Inside each track beam of a model excavator, a block takes the thrust of the track's tension spring and passes it to the beam's outboard wall. The datum is the axis of an M5 rod that slides through the block along the beam. The spring, 18 mm outside and 12 mm inside, presses on one face with up to 463 N, and a nut and washer pull on the other. The wall's inner face is 22 mm from the rod. It is 2 mm thick, with a slot 5.5 mm high at rod height; a 2 mm plate outside it has two M5 screws 12 mm apart. The opposite wall is 22 mm away, the roof 10.5 mm above with 2 mm corner radii, and roller tops lie 10 mm below. The block must slide along the beam for adjustment and come out at its front; 400 a year.

The spring pushes 22 mm away from the wall that holds the block, so the joint sees 463 x 22 = 10 N m of twist as well as thrust. A face 22 mm long along the beam, pressed on by two M5 screws with about 10 kN in all, starts to gape only at 10,000 x 0.022 / 6 = 37 N m.

The block is sawn from aluminium flat bar, 32 x 22 x 16 mm, then drilled, tapped and anodised, with no milled shape. At 16 mm high it passes 2 mm over the rollers and 2.5 mm under the roof, below the corner bends. At 32 mm wide it supports the spring's full width and stops 12 mm short of the far wall. The spring stands 1 mm over its top and bottom edges, where 2 mm of the 3 mm wire still bears. The screws get 8 mm of thread, 1.6 times their diameter, which suits aluminium. The rod runs in a 5.5 mm hole.

The model, in CadQuery:

```python
"""Bulkhead. The rod runs along y through the origin; the face that is clamped to the beam's wall looks to +x."""

import cadquery as cq

CLEAR = {2: 2.4, 2.5: 2.9, 3: 3.4, 5: 5.5}  # clearance holes by thread
COARSE = {2: 0.4, 2.5: 0.45, 3: 0.5, 5: 0.8}
SHEET = 2
BEAM_W = 48
BULKHEAD, BULKHEAD_FACE = (32, 22, 16), BEAM_W / 2 - SHEET  # low enough to pass over the rollers, so that the block comes out at the beam's front
CLAMP_SCREW = (5, 12)
CLAMP_SCREW_Y = 6
CLAMP_THREAD = 9.5


def turned(section):
    return cq.Workplane("XZ").polyline(section).close().revolve(360, (0, 0), (0, 1))


def tapped(d, depth):
    """A blind tapped hole: the thread at its major diameter, then the tap drill's run-out and point."""
    core, end = (d - COARSE[d]) / 2, depth + 2 * COARSE[d]
    return turned([(0, 0), (0, -end - 0.6 * core), (core, -end), (core, -depth), (d / 2, -depth), (d / 2, 0)])


bulkhead = cq.Workplane("XY").box(*BULKHEAD).translate((BULKHEAD_FACE - BULKHEAD[0] / 2, 0, 0))
bulkhead = bulkhead.cut(cq.Workplane("XZ").circle(CLEAR[5] / 2).extrude(BULKHEAD[1] / 2, both=True))

clamp_hole = tapped(CLAMP_SCREW[0], CLAMP_THREAD).rotate((0, 0, 0), (0, 1, 0), 90)
for y in (-CLAMP_SCREW_Y, CLAMP_SCREW_Y):
    bulkhead = bulkhead.cut(clamp_hole.translate((BULKHEAD_FACE, y, 0)))

result = bulkhead
```
